This shaft carries the rotor of a robot's shoulder motor and drives the strain wave gear in front of it. Positions are along the axis from the motor's flange face, positive toward the gear.
- Wave generator: bore 14, from 0.3 to 20.5, parallel key 5 × 5 × 16, held on by a washer and an M4 screw
- Grease seal 15 × 21 × 3: −3.5 to −0.5
- Front ball bearing 15 × 28 × 7: −11 to −4
- Rotor ring, bore 51, bonded: −29 to −9
- Rear ball bearing 12 × 21 × 5: −40 to −35
- Brake and encoder, bore 10, from −41 to −70; the brake's hub has a flat 0.5 deep and holds 2.6 N m

Torque is 2 N m continuous and about 5 N m at peak, at up to 4,500 rpm. We build 400 a year.

Everything on this shaft must run true to the two bearings, so it is one piece, turned from quenched and tempered 42CrMo4, with both journals ground in one holding.

The diameters step down from the rotor toward both ends, so each part slides on from its own side. The rotor's seat is 50.95 mm, which leaves room for adhesive in the 51 bore, and a 54 mm collar behind it sets the ring's position. The front journal runs on past its bearing at 15 mm, so the seal's lip gets a ground track too.

The nose is the weakest place. The keyway is 3 mm deep and leaves about 11 mm of the 14: 16 × 5,000 / (π × 11³) = 19 N/mm², which is low for this steel. The nose ends at 20, half a millimetre inside the generator's hub, so that the washer presses on the hub and not on the shaft. A flat on the 10 mm tail drives the brake.

CAD program (CadQuery, mm):

```python
"""J2 motor shaft."""

import cadquery as cq

EDGE = 0.2  # chamfer on turned edges
GLUE = 0.05  # play of a bonded seat
PITCH = 0.7  # M4
ENCODER_L = 8
SHAFT_FLAT = 0.5  # the flat under the brake's hub: its depth
BEARING_FIT = 0.008

# z = 0 is the motor flange's face
nose, shoulder, tip = 14, 0.3, 20  # diameter, shoulder, tip
front_d, front_z = 15, -11  # 6902
rear_d, rear_z = 12, -35  # 6801
rotor_bore, top, bottom = 51, -11.5, -29
tail = 10  # shaft under brake and encoder
motor_length = 41
brake_length = 23
end = 2 - (motor_length + brake_length + ENCODER_L)
width, length, depth = 5, 16, 3  # key: width, length, depth in the shaft

front = (front_d + BEARING_FIT) / 2
rear = (rear_d + BEARING_FIT) / 2
seat = (rotor_bore - GLUE) / 2

profile = [
    (0, tip),
    (nose / 2 - 0.01, tip),
    (nose / 2 - 0.01, shoulder),
    (front, shoulder),
    (front, front_z),
    (front_d / 2 + 1, front_z),
    (front_d / 2 + 1, top),
    (seat, top),
    (seat, bottom),
    (seat + 1.5, bottom),
    (seat + 1.5, bottom - 1.5),
    (rear_d / 2 + 1, bottom - 1.5),
    (rear_d / 2 + 1, rear_z),
    (rear, rear_z),
    (rear, -motor_length),
    (tail / 2, -motor_length),
    (tail / 2, end),
    (0, end),
]
outside_corners = [profile[i] for i in (1, 3, 5, 7, 9, 10, 12, 14, 16)]


def is_outside(edge):
    return any(
        abs(edge.radius() - r) < 1e-3 and abs(edge.Center().z - z) < 1e-3
        for r, z in outside_corners
    )


shaft = (
    cq.Workplane("XZ")
    .polyline(profile)
    .close()
    .revolve(360, (0, 0), (0, 1))
    .edges("%CIRCLE")
    .filter(is_outside)
    .chamfer(EDGE)
)

# M4 in the tip, with its tap drill below the thread
shaft = shaft.faces(">Z").workplane().cboreHole(4 - PITCH, 4, 9.5, depth=9.5 + 3 * PITCH)

# Drives the brake's hub.
flat_top = -motor_length - 0.3
tail_flat = cq.Workplane("XY", origin=(tail / 2 - SHAFT_FLAT, 0, flat_top)).box(
    2 * SHAFT_FLAT, tail + 2, flat_top - end + 2, centered=(False, True, False)
).translate((0, 0, -(flat_top - end + 2)))
shaft = shaft.cut(tail_flat)

# keyway, DIN 6885
keyway = (
    cq.Workplane("YZ", origin=(nose / 2 - depth, 0, round((shoulder + tip) / 2)))
    .slot2D(length, width, 90)
    .extrude(depth)
)
shaft = shaft.cut(keyway)

result = shaft
```
